This piece hangs the wheel side of a gearmotor from the deck of a small robot car. The deck is 3 mm sheet with a notch in its edge, 12.3 mm long and 3.15 mm deep; the piece slides in from the side and should end flush with the edge. Take the deck's top face as datum. The gearmotor lies flat against the inner face and is clamped by two M3 screws, 6.75 and 24.25 mm below datum, on the notch's centre line. The tyre runs 3 mm outside the deck's edge, and the screw heads take 2.4 mm of that.

The deck rests on this piece with up to 8 N. The wheel also turns it in its own plane with up to 170 N·mm. Indoor use. The deck is laser-cut acrylic. Quantity: 40,000 a year.

Everything here lies in one plane, and 3 mm fits the notch, so I laser-cut it from the same acrylic sheet as the deck.

The stem is 12 mm wide and 28 mm deep below the deck's top. That leaves 2 mm under the lower hole and 4.3 mm beside each. The holes are 3.4 mm, so both screws find the gearmotor.

Above the deck is a head 16 mm wide; under it are shoulders of the same width, 3 mm high. The gap between them is 3.3 mm, so the 3 mm deck slides in. The shoulders carry the weight, and head and shoulders together resist the turning. Over a 14 mm lever, 170 N·mm adds 12 N to the 4 N already on one shoulder. On about 2 x 3 mm that is 3 MPa.

The corners at the top and bottom ends are rounded to 1 mm. The inside corners at the neck stay sharp, which is the likely place for a crack after a crash.

The model, in CadQuery:

```python
"""Outer bracket. It slides sideways into the notch in the plate's edge. The plate rests on its shoulders."""

import cadquery as cq

cut_play = 0.3
m3_loose = 3.4
tyre_d = 65
axle_z = tyre_d / 2
sheet_t, plate_z = 3, 45  # the deck's underside is 45 above the floor, so that a nut on the upper M3 screw turns clear of it
deck_z = plate_z + sheet_t
stem_w, stem_l, head_w, head_h, bracket_corner_r = 12, 28, 16, 5, 1
shoulder_h = 3  # on the outer brackets, under the plate
mount_pitch = 17.5
lift = cut_play
shouldered = True

head = cq.Workplane(origin=(0, lift, 0)).box(head_w, head_h - lift, sheet_t, centered=(True, False, False))
stem = cq.Workplane(origin=(0, -stem_l, 0)).box(stem_w, stem_l + lift, sheet_t, centered=(True, False, False))
bracket = head.union(stem)
if shouldered:
    shoulders = cq.Workplane(origin=(0, -sheet_t - shoulder_h, 0)).box(
        head_w, shoulder_h, sheet_t, centered=(True, False, False)
    )
    bracket = bracket.union(shoulders)

bracket = (
    bracket.edges("|Z")
    .edges(">Y or <Y")
    .fillet(bracket_corner_r)
    .faces(">Z")
    .workplane(origin=(0, axle_z - deck_z, 0))
    .rarray(1, mount_pitch, 1, 2)
    .hole(m3_loose)
)

result = bracket
```
